- Plain bearing for slow hinges on an outdoor robot: an unloading door that swings 50°, and a service lid that swings 100°. One size must serve both.
- Pin: a fixed shoulder screw, 9.97 mm across. Its shoulder is 12.2 mm long, between a fixed sheet and the screw's head.
- Moving sheet: 3 mm thick on the door and 6 mm on the lid's arm, each with a 14 mm bore. Its near face stands 4 mm from the fixed sheet.
- The bush also keeps the moving sheet off the fixed one.
- Radial load: up to 380 N, on the door.
- Rain, grit, no greasing.
- 1,200 a year.

Without grease and in the wet, a plastic bush on a stainless pin is the simple answer. Acetal takes up little water and turns cleanly from rod.

The body is 14.1 mm across, a press fit of 0.1 mm in the bore. It is 6 mm long, which fills the lid's arm and stands 3 mm proud of the door's sheet, where the shoulder leaves room. The bore of 10.2 mm leaves play on the pin even after pressing closes it a little.

A flange, 22 mm across and 3.4 mm thick, fills most of the 4 mm gap, so the door or lid floats sideways by 0.6 mm each way and metal never rubs on metal.

Pressure on the pin is 380 / (10 × 9.4) = 4 MPa, which is modest for acetal at this speed.

The part in CadQuery (millimetres):

```python
"""Pivot bush."""

import cadquery as cq

PIVOT_BUSH = [(10.2, -3.4, 0.3), (22, -3.4, 0.3), (22, 0), (14.1, 0), (14.1, 6, 0.5), (10.2, 6, 0.3)]  # shut in between plate and screw head, with 0.6 of side play


def chamfered(profile):
    """The corners (radius, z) of a turned profile (diameter, z, chamfer), with its chamfers cut."""
    points, corners = [cq.Vector(p[0] / 2, p[1]) for p in profile], []
    for before, here, after, p in zip(points[-1:] + points[:-1], points, points[1:] + points[:1], profile):
        cut = [here + (other - here).normalized() * p[2] for other in (before, after)] if len(p) > 2 else [here]
        corners += [(c.x, c.y) for c in cut]
    return corners


def half_section(profile):
    return cq.Workplane("XZ").polyline(chamfered(profile)).close()


profile = PIVOT_BUSH

result = half_section(profile).revolve(360, (0, 0), (0, 1))
```
